- Holds a cassette of five capped blood tubes while it is rocked through 150°, pierced and sampled.
- Datum: the rocking axis (x), at mid-length.
- The cassette slides in from the front off a tray whose top lies 59 mm below the axis. It is 28 mm deep and up to 111 mm high with tubes, which stand in line with the axis.
- It shifts 46 mm each way to bring any tube to x 0, and then reaches from −105 to 112.
- Magnets under the floor drag it, so the floor must be thin and non-magnetic. Their tops pass 63 mm below the axis, and they move away before the cradle rocks.
- A 7 mm probe sleeve enters from above at x 0. A needle comes the same way with the cassette on its back, with 90 N at peak.
- The tray's opening is 262 × 53 mm, centred below the axis.
- End blocks: 16 thick, 36 deep, M4 threads at ±35 from the axis.
- An M5 × 0.5 sensor looks at the tube 15 mm above the axis.
- A ledge behind the cassette is held by M4 screws at x ±98, 26 below the axis.
- 150 a year.

I fold floor, back and top from one 2 mm aluminium sheet. The open front lets cassettes in, and a PTFE coat lets them slide.

The length is 260 mm. Less the two end blocks, 228 mm is left for a cassette that needs −105 to 112. Inside, the height is 118 mm, so the tallest caps pass with 7 mm to spare.

The floor's lip sets the clearance. It reaches 20 mm forward, with its lower edge 61 mm under the axis, so it swings at √(20² + 61²) = 64.2 mm. The tray's edge lies 64.7 mm from the axis. A lip 2 mm longer would strike it; a shorter one would widen the gap that cassettes cross.

The top has one 10 mm hole at x 0 for sleeve and needle. The rest of it stops a tube that is pulled up with a probe.

Piercing presses the cassette on the floor, 18 mm from the back. An end tube is the worst: the cassette then ends 59 − 46 = 13 mm beside the needle, and I count on 13 mm of floor to each side. That gives 90 × 18 / (26 × 2² / 6) = 93 MPa, about half of the 190 MPa at which 5052-H32 sheet yields.

The part in build123d (millimetres):

```python
"""Cradle."""

import math
from build123d import *

UP = (0, 0, 1)
RIGHT = (1, 0, 0)
REAR = (0, 1, 0)
PITCH = {2: 0.4, 2.5: 0.45, 3: 0.5, 4: 0.7, 5: 0.8, 6: 1, 8: 1.25, 10: 1.5}  # ISO 261 coarse threads
CLEAR = {2: 2.4, 2.5: 2.9, 3: 3.4, 4: 4.5, 5: 5.5, 6: 6.6, 8: 9, 10: 11}  # ISO 273 medium clearance holes
DRILL_POINT = 0.3  # height of a 118 degree point, in diameters


def facing(point, way):
    """The place at point whose z axis looks along way."""
    return Location(Plane(point, z_dir=way))


def lathe(profile):
    """A solid of revolution about z through the points (r, z)."""
    return Solid.revolve(Face(Wire.make_polygon([(r, 0, z) for r, z in profile])), 360, Axis.Z)


def bore(points, way, d, depth, pitch=0, blind=False, sink=0, reamed=False):
    """Holes at points on a face that looks along way; with a pitch they are tapped. A blind thread has its tap drill's hole and point under it."""
    profile = [(0, 0), *([(sink / 2, 0), (d / 2, (d - sink) / 2)] if sink else [(d / 2, 0)]), (d / 2, -depth)]
    if blind and pitch:
        d, depth = d - pitch, depth + 3 * pitch
        profile += [(d / 2, profile[-1][1]), (d / 2, -depth)]
    tool = lathe([*profile, (0, -depth - blind * DRILL_POINT * d)])
    add([tool.moved(facing(p, way)) for p in points], mode=Mode.SUBTRACT)


def drill(d, points, way, depth, blind=False):
    bore(points, way, d, depth, blind=blind)


def clear(m, points, way, depth, sunk=False):
    """Clearance holes for screws of size m; sunk ones take an ISO 10642 head."""
    bore(points, way, CLEAR[m], depth, sink=round(2.24 * m, 2) * sunk)


def tap(m, points, way, depth, blind=False, pitch=None):
    bore(points, way, m, depth, pitch or PITCH[m], blind)


def on_y(y, points):
    return [(x, y, z) for x, z in points]


def grid(us, vs):
    return [(u, v) for u in us for v in vs]


def both(a, about=0):
    return (about - a, about + a)


def outline(*corners):
    """A flat face through the corners (u, v) or (u, v, radius)."""
    face = Face(Wire.make_polygon([(*c[:2], 0) for c in corners]))
    face = face if face.normal_at().Z > 0 else -face
    for c in corners:
        if len(c) > 2 and c[2]:
            face = face.fillet_2d(c[2], [min(face.vertices(), key=lambda v: math.dist((v.X, v.Y), c[:2]))])
    return face if face.normal_at().Z > 0 else -face


def prism(faces, axis, start, end, mode=Mode.ADD):
    """Extrudes flat faces along an axis: they lie in x, y for "Z", in x, z for "Y" and in y, z for "X"."""
    plane, way = {"X": (Plane.YZ, RIGHT), "Y": (Plane.XZ, REAR), "Z": (Plane.XY, UP)}[axis]
    faces = faces if isinstance(faces, list) else [faces]
    add([Solid.extrude(Pos(Vector(way) * start) * (plane * f), Vector(way) * (end - start)) for f in faces], mode=mode)


def folded(t, *path, r=None):
    """The section of a sheet t thick, bent along path; the metal lies to the left of it, and r is the inside radius."""
    r, points = r or t, [Vector(*p) for p in path]
    normals = [Vector(0, 0, 1).cross((b - a).normalized()) for a, b in zip(points, points[1:])]
    near, far = [path[0]], [tuple(points[0] + normals[0] * t)[:2]]
    for p, a, b in zip(points[1:], normals, normals[1:]):
        outside = a.cross(b).Z > 0
        near.append((p.X, p.Y, r + t * outside))
        far.append((*tuple(p + (a + b) * (t / (1 + a.dot(b))))[:2], r + t * (not outside)))
    return outline(*near, path[-1], tuple(points[-1] + normals[-1] * t)[:2], *far[::-1])


DECK_Z = 70
SENSOR_PITCH = 0.5
SLEEVE_D = 7
SHORT = 125
SHELF_Z = DECK_Z + SHORT
TRAY_T = 3
TRAY_Z = SHELF_Z + TRAY_T
ROCKER_Z = 257
CRADLE_X = (138, 398)
CRADLE_W = 36
CHEEK_T = 16
CRADLE_T = 2
CRADLE_LIP = 20
LEDGE_SCREWS = grid(both(98), [33])
SEAT_SENSOR = (10.6, 74)
CRADLE_HALF, CHEEK_SCREWS = ROCKER_Z - TRAY_Z, both(35)

t, w, h, half = CRADLE_T, CRADLE_W / 2, CRADLE_HALF, (CRADLE_X[1] - CRADLE_X[0]) / 2
with BuildPart() as cradle:
    prism(folded(t, (-CRADLE_LIP, -h - t), (w + t, -h - t), (w + t, h + t), (-w, h + t)), "X", -half, half)
    drill(SLEEVE_D + 3, [(0, 0, h + t)], UP, t)
    tap(5, [(0, w + t, SEAT_SENSOR[1] - h)], REAR, t, pitch=SENSOR_PITCH)
    clear(4, on_y(w + t, grid(both(half - CHEEK_T / 2), CHEEK_SCREWS) + [(u, v - h) for u, v in LEDGE_SCREWS]), REAR, t)

result = cradle.part
```
